Design a captive cover that keeps sand and salt out of a charging socket on top of a pool robot; the socket is watertight by itself, to 3 m. Taking the socket's axis as datum, it sits in a 13.6 mm round well 6.9 mm deep, its flange standing 1.6 mm and its 8 mm mouth 4 mm above the well's floor, while a 2.6 mm hole for keeping the cover on goes through the 2.5 mm panel 14 mm to one side and 13.6 mm rearward, with 20 mm free below. The panel is domed: it falls about 0.8 mm by 20 mm to either side of the axis, and rises about 1 mm rearward over 25 mm. The owner lifts it and swings it half a turn aside with wet fingers, a push button begins 13 mm ahead of the axis, and 30,000 are needed a year.

Sealing, stretching and staying attached are all jobs for rubber, so this is one piece of silicone, pressed and cured.

A hollow plug enters the well. Its 9.2 mm bore clears the 8 mm mouth, and its foot stops 0.3 mm above the socket's flange. A bead 14.5 mm across seals in the 13.6 mm well, squeezed by about 0.4 mm all round; the hollow lets the plug give, so it still goes in by thumb.

A 2.2 mm stem turns freely in the 2.6 mm hole. Its 3.8 mm head holds once it is through, and a 2 mm tail 15 mm long pulls it there: the head's taper alone would jam after 0.8 mm in a panel 2.5 mm thick, so nothing would show below to pull on, and the soft stem can't push it. With the tail, about 13 mm shows. It is cut off where the taper begins, before the cap is first closed, as it would then reach 31 mm below the panel, where 20 mm is free; the trimmed stem reaches 16 mm. The stem allows 13 mm of lift, more than twice the plug's depth in the well, so the plug is clear before the cap swings.

The flap is 2.25 mm thick and about 40 × 25 mm, which gives fingers an edge and ends short of the button.

The part in CadQuery (millimetres):

```python
"""Charge cap. A flap with a hollow plug, whose bead seals in the socket's well, and the stem that keeps it on the panel.

The origin is the robot's: the socket's axis stands at x = 0, y = -49, the well's floor lies at z = 188, and the front faces -y."""

import math
import cadquery as cq

FINE_DRAFT = math.tan(math.radians(0.6))
WHEEL, IDLER = cq.Vector(-148, 72), cq.Vector(194, 39)  # y and z of the axes of the robot's track wheels; z is also the radius over the track
LEAN = math.degrees(math.atan2(IDLER.y - WHEEL.y, IDLER.x - WHEEL.x))
FALL = math.tan(math.radians(-2 * LEAN))  # slope of the track's upper run, which the robot's body follows
SEAM = [(260, 131), (200, 133), (130, 137), (56, 142), (-20, 152), (-80, 164), (-110, 171), (-122, 174), (-125, 185), (-140, 196), (-165, 211), (-185, 221), (-230, 238)]
RIDGE, CROWN = [(-150, 178), (-125, 186), (-85, 193), (-40, 196), (10, 196), (54, 193), (110, 187), (165, 179), (215, 167)], 0.0021
TOP_ROWS = [  # foot on the seam (x, y), crest, back of the crest, valley
    ((0, -196), (0, -187, 250), (0, -168, 248), (0, -158, 174)),
    ((36, -196), (33, -187, 250), (28, -168, 248), (26, -157, 174)),
    ((66, -191), (62, -181, 248), (49, -165, 245), (45, -152, 172)),
    ((78, -162), (76, -158, 235), (60, -149, 231), (54, -137, 174)),
    ((93, -122), (88, -120, 215), (73, -116, 211), (63, -110, 178)),
    ((102, -72), (96, -70, 196), (84, -69, 194), (73, -67, 180)),
    ((105, -15), (99, -15, 185), (90, -15, 184), (78, -14, 182)),
    ((105, 45), (99, 45, 176), (90, 44, 178), (76, 40, 182)),
    ((102, 102), (94, 100, 171), (86, 97, 173), (72, 85, 179)),
    ((94, 156), (82, 147, 169), (75, 141, 171), (62, 122, 177)),
    ((82, 186), (67, 172, 168), (61, 165, 170), (51, 143, 177)),
    ((60, 202), (49, 186, 169), (45, 178, 171), (38, 154, 177)),
    ((34, 210), (28, 193, 171), (26, 185, 173), (21, 160, 178)),
    ((0, 210), (0, 194, 172), (0, 186, 174), (0, 161, 179)),
]
PUMP_Y = 8
SOCKET_Y = -49
SOCKET_Z = 188
SOCKET_WELL_D = 13.6
SOCKET_FLANGE = (11.6, 1.6)
TETHER, TETHER_D, CAP_LIFT = (14, -35.4), 2.2, 13  # the cap lifts on a captive stem and swings aside
TAIL_D, TAIL_L = 2, 15  # drawn as moulded: the tail pulls the stem's head through the panel, and is then cut off where the taper begins


def spun(profile, x=0, y=0):
    """A profile of (radius, z) revolved about the upright through x, y."""
    return cq.Workplane("XZ", origin=(x, y, 0)).polyline(profile).close().revolve(360, (0, 0, 0), (0, 1, 0))


def post(x, y, d, z0, z1, draft=FINE_DRAFT):
    """A round boss or core pin: d across at its tip z1, and wider by the draft toward its root z0."""
    return spun([(0, z0), (d / 2 + abs(z1 - z0) * draft, z0), (d / 2, z1), (0, z1)], x, y)


def faired(points, steps=2):
    """Points along the cubic B-spline of a control polygon, from its first point to its last."""
    p, out = [points[0] * 2 - points[1], *points, points[-1] * 2 - points[-2]], []
    for i in range(len(points) - 1):
        for k in range(steps + (i == len(points) - 2)):
            t = k / steps
            out.append((p[i] * (1 - t) ** 3 + p[i + 1] * (3 * t**3 - 6 * t * t + 4) + p[i + 2] * (-3 * t**3 + 3 * t * t + 3 * t + 1) + p[i + 3] * t**3) / 6)
    return out


def other_side(p):
    return cq.Vector(-p.x, p.y, p.z)


def level(table, y):
    """The faired height at y, from rows of (y, z)."""
    line = faired([cq.Vector(*row) for row in sorted(table)], 8)
    a, b = next(((a, b) for a, b in zip(line, line[1:]) if y <= b.x), line[-2:])
    return a.y + (b.y - a.y) * (y - a.x) / (b.x - a.x)


def roof_z(x, y):
    return level(RIDGE, y) - CROWN * x * x


def faired_rings(net, steps):
    """Half rings on the faired surface of a net of half rings, which begin and end on the centre plane."""
    rings = [faired([other_side(r[1]), *r, other_side(r[-2])])[2:-2] for r in net]
    return list(zip(*(faired(list(line), steps) for line in zip(*rings))))


def skin(rings, inset):
    """The loft through half rings and their mirror images, set in square to the surface; the end rings stay flat."""
    wires = []
    for i, ring in enumerate(rings):
        row = [other_side(ring[1]), *ring, other_side(ring[-2])]
        below, above = rings[max(i - 1, 0)], rings[min(i + 1, len(rings) - 1)]
        flat, points = (ring[-1] - ring[0]).cross(cq.Vector(1, 0, 0)).normalized(), []
        for j, p in enumerate(ring):
            out = (row[j + 2] - row[j]).normalized().cross((above[j] - below[j]).normalized()).normalized()
            if i in (0, len(rings) - 1):
                out = cq.Vector(0, 0, 1) if i and out.z > 0.9 else out - flat * out.dot(flat)
            points.append(p - out * inset)
        half = cq.Edge.makeSpline(
            points,
            tangents=[cq.Vector(points[1].x, 0, 0), cq.Vector(-points[-2].x, 0, 0)],
            parameters=[float(k) for k in range(len(points))],
            scale=False,
        )
        wires.append(cq.Wire.assembleEdges([half, half.mirror("YZ")]))
    return cq.Solid.makeLoft(wires)


def top_rings():
    lines, eye_z = [], roof_z(0, PUMP_Y)
    for (x, y), crest, back, valley in TOP_ROWS:
        foot, crest, back, valley = cq.Vector(x, y, level(SEAM, y)), cq.Vector(crest), cq.Vector(back), cq.Vector(valley)
        wall = (crest - foot).normalized()
        sole = foot - wall * ((foot.z + FALL * y - 125) / (wall.z + FALL * wall.y))
        dome = [cq.Vector(valley.x * k, PUMP_Y + (valley.y - PUMP_Y) * k, 0) for k in (0.8, 0.55, 0.33)]
        eye = (dome[-1] - cq.Vector(0, PUMP_Y, 0)).normalized() * 14 + cq.Vector(0, PUMP_Y, eye_z)
        lines.append([sole, foot, crest - wall * 9, crest, back, back + (valley - back) * 0.3, back + (valley - back) * 0.7 - cq.Vector(0, 0, (back.z - valley.z) * 0.2), valley,
                      *(cq.Vector(p.x, p.y, roof_z(p.x, p.y)) for p in dome), eye])
    return faired_rings(list(zip(*lines)), 3)


def top(inset=0.0):
    """The robot's whole top as one body: a dome with a rim that rises toward the front. Panel and cap follow its surface."""
    return skin(top_rings(), inset)


PANEL_T = 2.3

r, foot, stem = SOCKET_WELL_D / 2, SOCKET_Z + SOCKET_FLANGE[1] + 0.3, TETHER_D / 2
head = roof_z(*TETHER) - PANEL_T - CAP_LIFT

flap_outline = (
    cq.Sketch()
    .polygon([(21, -33), (-21, -33), (-18, -59), (18, -59), (21, -33)])
    .vertices("<Y")
    .fillet(5)
    .reset()
    .vertices(">Y")
    .fillet(3)
    .reset()
)
flap = (
    cq.Workplane("XY", origin=(0, 0, 188))
    .placeSketch(flap_outline)
    .extrude(14, taper=math.degrees(math.atan(0.1)))
    .cut(cq.Workplane(obj=top(-0.35)))
)
plug = spun([(0, foot), (r - 0.3, foot), (r + 0.45, foot + 1), (r + 0.45, foot + 2), (r, foot + 2.8), (r, 200), (0, 200)], 0, SOCKET_Y)
tether = spun([(0, head - 3 - TAIL_L), (TAIL_D / 2, head - 3 - TAIL_L), (TAIL_D / 2, head - 3), (stem + 0.8, head - 0.6), (stem + 0.8, head), (stem, head), (stem, 200), (0, 200)], *TETHER)

result = (
    flap.union(plug)
    .union(tether)
    .intersect(cq.Workplane(obj=top(-2.6)))
    .cut(post(0, SOCKET_Y, 9.2, SOCKET_Z, 194.5))
)
```
